Coils of 1.0 mm enamelled wire are wound directly round the teeth of a steel stator stack. Each end face of the stack needs something that keeps the wire off the steel's sharp edges. It is bonded on before winding.

From the stack's axis: outside diameter 89.9, bore 54, twelve teeth 7.5 wide with parallel sides, the first on the x axis. The slots between them end in flat floors at 39, with 1.25 corner radii. The wire lies between radius 29 and 37.2. Film liners will stand in the slots and end flush with your part's outer face.

At the front, the stack's face must seat on a housing shoulder whose bore is 87. The rotor, 52.8 across, turns inside. The bus is 48 V. With two to a motor we use 800 a year.

The voltage is low, so thickness is a mechanical matter: 1 mm of polyester sheet holds the wire clear of the edge as it turns round the tooth. The shape is flat and needs no moulding tool; a steel-rule die cuts it.

The outside is 86. It passes the 87 mm bore with 0.5 all round, so the steel itself meets the housing's shoulder and not the plastic. The twelve fingers are as wide as the teeth, 7.5, and the slots between them follow the steel, corners included, so that the liners slide straight through both. The fingers end at a bore of 58.5. That is 2.25 back from the stator's own bore, well away from the rotor.

The model, in OpenSCAD:

```openscad
// End insulator.

$fn = 180;

SLOTS = 12;
STATOR_BORE = 54;
TOOTH_W = 7.5;
SLOT_FLOOR = 39;
LINER_T = 0.25;
LINER_R = 1;
INSULATOR_T = 1;
INSULATOR_OD = 86;
INSULATOR_BORE = 58.5;
HALF_SLOT = 180 / SLOTS;
eps = 0.01;

// Half the width of a slot between parallel teeth, x from the axis.
function slot_half_width(x) = x * tan(HALF_SLOT) - TOOTH_W / 2 / cos(HALF_SLOT);

// A slot along x, from top to its floor.
// All its corners are rounded; those at the top lie inside the bore.
module slot_shape(top) {
    r = LINER_R + LINER_T;
    offset(r = r) offset(delta = -r)
        polygon([
            [top, -slot_half_width(top)],
            [SLOT_FLOOR, -slot_half_width(SLOT_FLOOR)],
            [SLOT_FLOOR, slot_half_width(SLOT_FLOOR)],
            [top, slot_half_width(top)]
        ]);
}

module insulator() {
    difference() {
        cylinder(h = INSULATOR_T, d = INSULATOR_OD);
        translate([0, 0, -eps])
            linear_extrude(INSULATOR_T + 2 * eps) {
                circle(d = INSULATOR_BORE);
                for (i = [0 : SLOTS - 1])
                    rotate(180 / SLOTS + i * 360 / SLOTS)
                        slot_shape(STATOR_BORE / 2);
            }
    }
}

insulator();
```
